One robot hand hangs below its forearm, while the wrist pulley that steers it lies inside the forearm. This part connects them. With z = 0 at the forearm's underside, the pulley offers a Ø86 recess with its floor at 12.8 and six M3 threads on Ø76. The wrist bearing's outer ring, Ø61 to Ø66, has its top at 13 and must be clamped down. The bearing's inner ring and a clamp washer, up to z = 15, stand still. The way down is a fixed Ø34 bore. The hand's top is at z = −2, with a Ø32 socket 1.5 deep and four M4 screws on Ø22 from below, which are drilled through to vent their blind holes and reach 8.5 mm into this part. Nothing may rise above the lid at z = 18. The hand weighs 13 N, with 3 N m of moment, and must be adjustable by ±0.5° about the wrist's axis. High vacuum, 80 °C; 300 a year.

The part is a disc with a stub, like a mushroom. The Ø86 rim lies on the bearing's outer ring at z = 13 and ends flush with the lid at 18. The Ø32 stub goes down through the fixed bore with 1 mm all round, or 0.75 mm at its Ø32.5 root inside the washer, and ends at −3.5, in the hand's socket.

Between rim and stub, a recess up to z = 15.6 clears the standing washer by 0.6 mm. Only 2.4 mm of metal is left above it, and the hand's whole moment passes through there. That is why the part is 304, nearly three times as stiff as aluminium.

The six M3 holes are 3.9 mm wide. The hub can shift 0.45 mm at a radius of 38, which squares the hand by ±0.7°. Counterbores 7 wide and 2 deep sink the button heads.

Stub, rim and clamping face are turned in one chucking, so that the hand runs true; the recess is then milled.

The part in FreeCAD (millimetres):

```python
"""Upper wrist hub. Lies flush in the lid; its stub goes down through the forearm to the hand."""

import math
import FreeCAD as App
import Part
from FreeCAD import Vector

FIT = 0.04
EDGE = 0.3  # chamfers of short or thin seats and spigots, and of edges that a hand meets
PITCH = {2.5: 0.45, 3: 0.5, 4: 0.7, 5: 0.8, 6: 1, 8: 1.25, 16: 2}
UP = Vector(0, 0, 1)
DOWN = Vector(0, 0, -1)


def polar(radius, angle, x=0, y=0):
    return x + radius * math.cos(math.radians(angle)), y + radius * math.sin(math.radians(angle))


def circle(diameter, count, start=0, x=0, y=0):
    """Points evenly spaced on a bolt circle."""
    return [polar(diameter / 2, start + 360 * k / count, x, y) for k in range(count)]


CROSSED_WIDTH = 8
FOREARM_Z = (851, 893)
HAND_Z = (871, 882)
FOREARM_T = 18
HAND_T = 9
WRIST_Z = 5
WRIST_LIP = 61
WRIST_RING_T = 2
WRIST_TOP = WRIST_Z + CROSSED_WIDTH
WRIST_ROOF = WRIST_TOP + WRIST_RING_T + 0.6
WRIST_HUB_D, WRIST_HUB_BOLTS = 86, circle(76, 6, 30)
TRIM_HOLE, TRIM_BORE, TRIM_SINK = 3.9, 7, 2  # wide holes let a hub turn 0.7 degrees each way on its pulley, which squares the hand
STUB_D, STUB_IN, STUB_BOLTS = 32, 1.5, circle(22, 4, 45)  # the upper hand hangs on a stub


def spots(points, z):
    return [Vector(x, y, z) for x, y in points]


def drill(shape, at, diameter, depth, into=DOWN):
    return shape.cut([Part.makeCylinder(diameter / 2, depth, p, into) for p in at])


def tap(shape, at, size, depth, into=DOWN):
    """Blind tapped holes, drilled three pitches deeper than the thread."""
    shape = drill(shape, at, size, depth, into)
    return drill(shape, at, size - PITCH[size], depth + 3 * PITCH[size], into)


def lead_in(shape, at, diameter, size, into=DOWN):
    return shape.cut([Part.makeCone(diameter / 2 + size, diameter / 2, size, p, into) for p in at])


def profile(*points):
    """Half the section of a turned piece, from diameters and heights; a third number chamfers that corner."""
    tips, line = [Vector(p[0] / 2, 0, p[1]) for p in points], []
    for point, before, tip, after in zip(points, tips[-1:] + tips, tips, tips[1:] + tips[:1]):
        if len(point) > 2:
            line += [tip + (other - tip).normalize() * point[2] for other in (before, after)]
        else:
            line.append(tip)
    return Part.Face(Part.makePolygon(line + line[:1]))


top, end, roof = FOREARM_T, HAND_Z[1] + HAND_T - STUB_IN - FOREARM_Z[1], WRIST_ROOF
section = profile((0, end), (STUB_D - FIT, end, EDGE), (STUB_D - FIT, WRIST_TOP), (STUB_D + 0.5, WRIST_TOP), (STUB_D + 0.5, roof), (WRIST_LIP, roof), (WRIST_LIP, WRIST_TOP),
                  (WRIST_HUB_D - FIT, WRIST_TOP, EDGE), (WRIST_HUB_D - FIT, top, EDGE), (0, top))
part = section.revolve(Vector(0, 0, 0), UP, 360)

trim = spots(WRIST_HUB_BOLTS, top)
part = drill(part, trim, TRIM_HOLE, top - WRIST_TOP)
part = drill(part, trim, TRIM_BORE, TRIM_SINK)
part = lead_in(part, trim, TRIM_BORE, EDGE)
part = tap(part, spots(STUB_BOLTS, end), 4, 10, UP)

result = part
Part.show(result)
```
